Please design the seat for the four batteries of a tracked carrier. It stands on the hull's flat steel floor, and is joined to it permanently.

Datum: the centre of the bay, x lengthwise.
- Batteries: 138 (x) x 229 (y) x 208 high, 17.5 kg each, centred at x = ±69 and ±213.5. Their bottom edges have 2 mm chamfers.
- Foam pads, 3 thick and 22 high, go between the batteries' ends and your part. Their centres are 17 above the surface that the batteries stand on.
- Four M5 hold-down rods come from above at x = ±141.25, y = ±55, and must be anchored here.
- Bulkheads at x = ±286 take the lengthwise load. The hull's sides are at y = ±155.

On a 30° side slope the batteries push sideways with 70 x 9.81 x 0.5 = 343 N. Expect damp and some acid. We need 150 a year.

The batteries need a floor, two side walls and four threads, so one folded sheet does it: S235, laser-cut, with two bends.

The walls stand 235 mm apart inside: 229 for the battery and 3 for a pad at each end. They rise 30 mm above the tray's floor. The inner bend radius is 6 mm, so the pads, which start 6 mm up, lie on flat wall. The bends begin 3 mm inside the batteries' ends, where the chamfers clear them to within 0.1 mm.

The side load of 343 N hardly stresses these walls. The rods set the thickness: 6 mm gives an M5 thread 1.2 diameters of engagement, without nuts that nobody could reach under the tray.

Under each battery a window of 86 x 180 mm saves weight, about 2.9 kg in all. The batteries still bear on at least 17 mm along their long sides and 21 mm at their ends. The tray is 548 mm long, which leaves 12 mm to each bulkhead.

Bare S235 would rust in the damp and acid. So the tray is welded to the hull's floor, the seams between them are sealed, and both are painted together, with the four threads plugged.

CAD program (OpenSCAD, mm):

```openscad
// Battery tray. z counts from the ground: the hull's floor, on which the tray stands, is at z = 50.

$fn = 96;
eps = 0.01;

PLATE = 5;
FLOOR_Z = 45;
BULKHEAD_X = 286;
BATTERY = [138, 229, 208];
BATTERY_X = [-213.5, -69, 69, 213.5];
TRAY_T = 6;
PAD = [200, 22, 3];
TRAY_Y = BATTERY[1] / 2 + PAD[2];
TIE_RODS = [
    for (x = [(BATTERY_X[0] + BATTERY_X[1]) / 2, (BATTERY_X[2] + BATTERY_X[3]) / 2], y = [-55, 55]) [x, y]
];

y = TRAY_Y + TRAY_T;
z = FLOOR_Z + PLATE;
height = 36;
length = 2 * BULKHEAD_X - 24;
r = 2 * TRAY_T;

// A rectangle standing on y = 0, with its two lower corners rounded.
module trough(half_width, height, r) {
    hull() {
        for (side = [-1, 1])
            translate([side * (half_width - r), r])
                circle(r);
        translate([-half_width, r])
            square([2 * half_width, height - r]);
    }
}

// The section of a folded sheet, from the size and radius of its outer face.
module folded(half_width, height, r, t) {
    difference() {
        trough(half_width, height, r);
        translate([0, t])
            trough(half_width - t, height - t + eps, r - t);
    }
}

module circles(places, d) {
    for (p = places)
        translate(p)
            circle(d = d);
}

module oblong(size, r) {
    offset(r)
        square([size[0] - 2 * r, size[1] - 2 * r], center = true);
}

difference() {
    translate([0, 0, z])
        rotate([90, 0, 90])
            linear_extrude(length, center = true)
                folded(y, height, r, TRAY_T);

    translate([0, 0, z - eps])
        linear_extrude(TRAY_T + 2 * eps) {
            for (x = BATTERY_X)
                translate([x, 0])
                    oblong([86, 180], 15);
            circles(TIE_RODS, 5);
        }
}
```
